We need a closure for the underside of a robot's base, which also carries a small circuit board. Take the base's vertical axis and the underside of its foot as datum.

The base has a round opening of Ø170 with a recess round it, Ø190.6 and 2.5 mm deep. Six M3 threads lie in the recess on a Ø179 circle, the first on the x axis. The foot is bolted to a flat surface, so nothing may stand out below it.

The board is held on four 10 mm spacers, tapped M3 right through, at x = ±34 and y = +10 and −70. Board and battery cells weigh under 0.2 kg. The robot may also hang upside down. The hall is dry, and the closure must keep out objects of 1 mm. We build 400 a year.

The recess and the flat floor settle most of this part. It is a disc of 2 mm aluminium sheet, 0.5 mm thinner than the recess is deep. A 2.5 mm sheet would end flush with the foot only if both were exact. Sheet and recess may each be about 0.1 mm off, so it could stand up to 0.2 mm out, and the foot would then rest on it. The 2 mm sheet lies about 0.5 mm inside the foot, and still 0.3 mm with both errors against it. At Ø190 it has 0.3 mm of play all round and rests on a ledge 10 mm wide, which covers the gap.

All ten screws have countersunk heads, because any other head would stand on the floor. A 90° sink of Ø6.7 in a 3.4 mm hole is about 1.7 mm deep and leaves 0.3 mm of straight hole below it in the 2 mm sheet. The six outer sinks end 2.1 mm from the rim.

The four inner holes take the spacers' screws from below, so board and plate come out as one. With under 0.2 kg to carry, the sheet needs no ribs. The outline is laser cut; the screw holes are then drilled and countersunk in a jig, which keeps the sinks concentric.

CAD program (OpenSCAD, mm):

```openscad
// Bottom plate.

$fn = 96;

HATCH_PLATE_R = 95;
HATCH_SCREW_R = 89.5;
HATCH_RECESS = 2.5;  // depth of the recess in the foot
HATCH_PLATE = 2;  // thickness of the sheet
HATCH_LOW = HATCH_RECESS - HATCH_PLATE;  // so far the plate's underside lies inside the foot
BOARD_Y = -30;
BOARD_HOLES = [68, 80];
SCREW_HOLE = 3.4;  // clearance for M3
SINK = 2.24 * 3;  // for ISO 10642
eps = 0.2;

function polar(radius, angle) = radius * [cos(angle), sin(angle)];

function bolt_circle(diameter, count, start = 0) =
    [for (k = [0 : count - 1]) polar(diameter / 2, start + 360 * k / count)];

function corners(wide, long, at = [0, 0]) =
    [for (c = [[1, 1], [-1, 1], [-1, -1], [1, -1]]) at + [c.x * wide / 2, c.y * long / 2]];

BOARD_POSTS = corners(BOARD_HOLES[0], BOARD_HOLES[1], [0, BOARD_Y]);
BOTTOM_SCREWS = bolt_circle(2 * HATCH_SCREW_R, 6);

// A screw hole through the sheet, countersunk from below, with its mouth at height 0.
module sunk_hole() {
    r = SCREW_HOLE / 2;
    sink = SINK / 2;
    rotate_extrude()
        polygon([
            [0, -eps], [sink, -eps], [sink, 0],
            [r, sink - r], [r, HATCH_PLATE + eps], [0, HATCH_PLATE + eps]
        ]);
}

module bottom_plate() {
    translate([0, 0, HATCH_LOW])
        difference() {
            cylinder(r = HATCH_PLATE_R, h = HATCH_PLATE, $fn = 360);
            for (at = concat(BOTTOM_SCREWS, BOARD_POSTS))
                translate(at) sunk_hole();
        }
}

bottom_plate();
```
